- Centres a 20 mm square stepper motor on the rear of a gripper housing.
- Datum: the housing's rear face, 30.6 × 23.6 mm, on the motor axis.
- Housing: a round chamber of 16 mm, and four M2 threads on 25.4 × 14.4 mm.
- Motor: a pilot of 14.96 mm, 1.5 mm long, and four M2 threads on a 16 mm square. The bearings' adjusting nut, inside the pilot, can stand up to 0.3 mm proud of its end. The motor is joined to this part first, and the pair then goes onto the housing.
- A lead screw of 3.5 mm passes through the middle.
- A sliding rod with an 11 mm collar must be stopped 1.5 mm inside the chamber, at up to 43 N.
- The M2 countersunk heads are 3.8 mm across, with a 0.3 mm rim, and must lie below both faces.
- Dry indoor use, 1,500 pieces yearly.

Two round fits on opposite faces must share one axis. I mill the plate from 6061 flat bar in two set-ups and anodise it.

A spigot of 15.95 mm enters the 16 mm chamber and is 1.5 mm long, so its end face is also the rod's stop. On the other side a 15 mm recess takes the motor's pilot. It is 1.9 mm deep for a pilot of 1.5 mm, which makes the flat faces meet first and still leaves 0.1 mm in front of the adjusting nut where that stands furthest out. Between recess and stop face 2.6 mm of metal remains, with a 5 mm hole for the screw.

The motor's screws go in from the housing side. Those into the housing go in from the rear, where their heads clear the motor's flank by 0.8 mm. All countersinks are let down by 0.3 mm for the rim of the heads, which then lie 0.1 mm under the face. A thickness of 3 mm leaves 1.8 mm under them.

The model, in build123d:

```python
"""Mounting plate. Centres the motor on the body; Z runs from the face on the body."""

from build123d import *

LEAD_IN = 0.3
HEAD = (Align.CENTER, Align.CENTER, Align.MAX)
BODY_W = 30.6
PLATE_H, PLATE_T, PLATE_CORNER = 20.6, 3, 1
PLATE_SPIGOT, PLATE_SPIGOT_L, PLATE_BORE, PLATE_RECESS = 15.95, 1.5, 5, 1.9
PLATE_SCREWS, M2_HOLE, M2_SINK, SINK_DROP = (25.4, 14.4), 2.2, 4, 0.3
TIE_PITCH = 16
PILOT_D = 15


def grid(pitches):
    """The four corners of a centred rectangle."""
    return [(sx * pitches[0] / 2, sy * pitches[1] / 2) for sx, sy in ((1, 1), (-1, 1), (-1, -1), (1, -1))]


def seat(d, depth, mouth):
    """A flat-bottomed hole with a 45 degree lead-in at each current location."""
    Cylinder(d / 2, depth, align=HEAD, mode=Mode.SUBTRACT)
    Cone(d / 2, mouth / 2, (mouth - d) / 2, align=HEAD, mode=Mode.SUBTRACT)


def face_at(axis, place):
    """The plane square to a signed axis at a coordinate, looking outward."""
    way = Vector(*axis)
    return Plane(origin=Vector(*map(abs, axis)) * place, z_dir=way)


with BuildPart() as plate:
    with BuildSketch():
        RectangleRounded(BODY_W, PLATE_H, PLATE_CORNER)
    extrude(amount=PLATE_T)
    Cylinder(PLATE_SPIGOT / 2, PLATE_SPIGOT_L, align=HEAD)
    chamfer(plate.edges().sort_by(Axis.Z)[0], LEAD_IN)
    with Locations((0, 0, PLATE_T)):
        seat(PILOT_D, PLATE_RECESS, PILOT_D + 2 * LEAD_IN)
        Hole(PLATE_BORE / 2)
    # the countersinks are let down by the rim of the heads, which then lie under the faces
    for face, pitches in ((face_at((0, 0, 1), PLATE_T - SINK_DROP), PLATE_SCREWS), (face_at((0, 0, -1), SINK_DROP), (TIE_PITCH, TIE_PITCH))):
        with Locations(face), Locations(*grid(pitches)):
            CounterSinkHole(M2_HOLE / 2, M2_SINK / 2, counter_sink_angle=90)

result = plate.part
```
